Where a drone's thin tail boom enters the thick tail pod there is an abrupt step. We want a fairing over it, 2,000 a year.

Measure forward from the pod's front face, about the boom's axis. The boom is a carbon tube 14 mm across. The pod is of foam, and its front face is a ring, 34 mm outside, with the boom through its middle. The fairing goes onto the boom from the rear end before the pod does.

A motor clamp ends 90 mm ahead of the pod. Its propeller turns in a level plane about 39 mm above the boom's axis and sweeps to within 6 mm of the pod, so downwash hits the fairing in hover and air comes from ahead at 18 m/s in cruise. It carries no load beyond that, but it gets knocked when the aircraft lands in grass. Keep it light, because every gram this far back upsets the balance.

The job is a smooth, light skin from 14 mm to 34 mm that survives knocks. Foam would thin to about 4 mm at the front rim, just where grass hits, so I mould the cone in glass-filled nylon and keep it hollow.

It is 30 mm long. The front is 23 mm across with a 1.5 mm bevel, and from there it widens to the pod's 34 mm. So the skin does not start at the boom's 14 mm: a step of 4.5 mm stays there, a ring of 262 mm² against 754 mm² without the fairing. In cruise the air presses on it with 0.5 x 1.225 x 18² x 0.000262 = 0.05 N at most, which I accept. The outer skin is 1.6 mm thick.

Inside, a sleeve fits the boom along the full length, with a 14.1 mm bore at the front that opens slightly toward the rear. It gives the glue its area and holds the cone true. Sleeve and skin join only in the front 3 mm. The ring between them is open to the rear, where the pod's face covers it, so one core forms it and draws straight out.

A shallow flute runs along the top, 9 mm wide and about 1.1 mm deep behind the bevel, and fades out at the pod.

The part in CadQuery (millimetres):

```python
"""Tail cone. A cone about Y round a sleeve for the boom, open toward the pod.

Y points aft from the cone's front edge, so the pod's front face is at y = 30; Z is up.
The y values in TAIL_POD and CONE_FROM are places along the aircraft; only their difference counts here."""

import cadquery as cq

TAIL_POD = [(503, 17), (530, 19.5), (575, 21), (620, 19.5), (659, 14.5)]  # y, radius
WALL = 1.6
BOOM_D = 14
CONE_FROM = 473
CONE_R = 11.5
CONE_FLUTE = (4.5, 1.4)


def turned(points):
    """A body of revolution about Y through points of (radius, place along the axis)."""
    return cq.Workplane("XY").polyline(points).close().revolve(360, (0, 0), (0, 1))


def cone_flute(more=0.0):
    """A shallow channel along the cone's top, which runs out at the pod."""
    (end, R), (half, deep) = TAIL_POD[0], CONE_FLUTE
    front, aft = CONE_R - deep - more, R + 0.1 - more
    return (
        cq.Workplane("XZ")
        .moveTo(-half - more, front)
        .rect(2 * (half + more), 2 * R - front, centered=False)
        .workplane(offset=-(end - CONE_FROM))
        .moveTo(-(half - 1) - more, aft)
        .rect(2 * (half - 1 + more), 2 * R - aft, centered=False)
        .loft()
    )


(end, R), r = TAIL_POD[0], BOOM_D / 2 + 0.05
long = end - CONE_FROM
cone = turned([(r + 0.5, 0), (CONE_R - 1.5, 0), (CONE_R, 1.5), (R - 1.6, long * 0.6), (R, long), (r + 0.3, long), (r, 0.5)])
hollow = turned([(R - WALL, long), (R - 1.6 - WALL, long * 0.6), (CONE_R - WALL + 0.3, 3), (r + 1.9, 3), (r + 1.6, long)])

result = cone.cut(hollow.cut(cone_flute(WALL))).cut(cone_flute())
```
